On a slope mower, the engine's vertical shaft drives both the cutter and, by belt, a generator; this part does both jobs. The shaft is 25 mm across with an 8 mm key. It ends 55 mm below its shoulder, which is 30 mm across, and has an M10 thread in its end. The cutter bar, 56 mm wide, lies with its upper face 56 below the shoulder and has bolt holes for M8, 25 to either side of the axis. An A-section V-belt, 13 mm wide, runs 13 below the shoulder to a pulley of 84 mm, which should turn at about 3,700 rpm when the engine makes 3,000. A tray's floor with a 74 mm hole surrounds this part 32.5 to 34 below the shoulder. Torque is 12 N m, 14 at peak, with shocks from stones. 300 are built yearly.

Belt pulley and blade carrier share one axis, so one turned piece avoids a second keyed joint. I make it of C45 for the sake of key and threads under shock.

It is 56 mm long, 1 more than the shaft below its shoulder. The M10 bolt can then draw bar and hub tight against the shoulder without bottoming on the shaft.

The pulley is 104 mm across: 3,000 × 104/84 = 3,714 rpm. Its groove has 34 degrees, right for an A belt on so small a pulley. Below it a 70 mm drum turns in the tray's hole with a gap of 2, and gives the bar a broad seat.

Two M8 threads, 16 mm deep, take the bar's bolts, which carry 14 / (2 × 0.025) = 280 N each at peak torque. The keyway is broached through, with about 5 mm of steel left beside the nearer thread.

The model, in CadQuery:

```python
"""Cutter hub. Blade carrier and engine pulley in one; its drum runs in the belt guard's floor. z = 0 is the cutter bar's seat"""

import math
import cadquery as cq

SHAFT_D, KEY = 25, (8, 7, 36, 4, 3.3)  # DIN 6885 key: width, height, length, depth in shaft and in hub
CUT_HEIGHT = 130
BELT_Z = 183
ENGINE_PULLEY = 104
BELT_W = 13
GROOVE_DEPTH = 12
GROOVE_ANGLE = 34
KNIFE_T = 4
BAR_T = 6
BAR_BOLTS = 25
BAR_TAP = 16
BAR_TOP = CUT_HEIGHT + KNIFE_T + BAR_T
CUTTER_HUB_L, CUTTER_DRUM, CUTTER_NECK, PULLEY_W = 56, 70, 42, 20


def turned(*corners):
    """A round part along z, from the (radius, z) corners of its section."""
    return cq.Workplane("XZ").polyline(corners).close().revolve(360, (0, 0, 0), (0, 1, 0))


def keyed_bore(shaft, key, start, end):
    """The room of a shaft and its DIN 6885 key, with a lead-in at each end."""
    bore = turned((0, start), (shaft / 2 + 0.5, start), (shaft / 2, start + 0.5), (shaft / 2, end - 0.5), (shaft / 2 + 0.5, end), (0, end))
    keyway = (
        cq.Workplane("XY", origin=(0, 0, start))
        .box(shaft / 2 + key[4], key[0], end - start, centered=(False, True, False))
    )
    return bore.union(keyway)


def v_groove(diameter, z, depth=GROOVE_DEPTH):
    """The corners of a groove for an A-section belt, from below."""
    root = BELT_W / 2 - depth * math.tan(math.radians(GROOVE_ANGLE / 2))
    return [(diameter / 2, z - BELT_W / 2), (diameter / 2 - depth, z - root), (diameter / 2 - depth, z + root), (diameter / 2, z + BELT_W / 2)]


belt, drum, neck, rim = BELT_Z - BAR_TOP, CUTTER_DRUM / 2, CUTTER_NECK / 2, ENGINE_PULLEY / 2
part = turned(
    (0, 0), (drum, 0), (drum, belt - PULLEY_W / 2), (rim, belt - PULLEY_W / 2),
    *v_groove(ENGINE_PULLEY, belt), (rim, belt + PULLEY_W / 2), (neck, belt + PULLEY_W / 2), (neck, CUTTER_HUB_L), (0, CUTTER_HUB_L),
)
part = part.cut(keyed_bore(SHAFT_D, KEY, 0, CUTTER_HUB_L))
tapped = turned((0, 0), (4, 0), (4, BAR_TAP), (3.4, BAR_TAP), (3.4, BAR_TAP + 3), (0, BAR_TAP + 5))  # M8, blind
for x in (-BAR_BOLTS, BAR_BOLTS):
    part = part.cut(tapped.translate((x, 0, 0)))

result = part
```
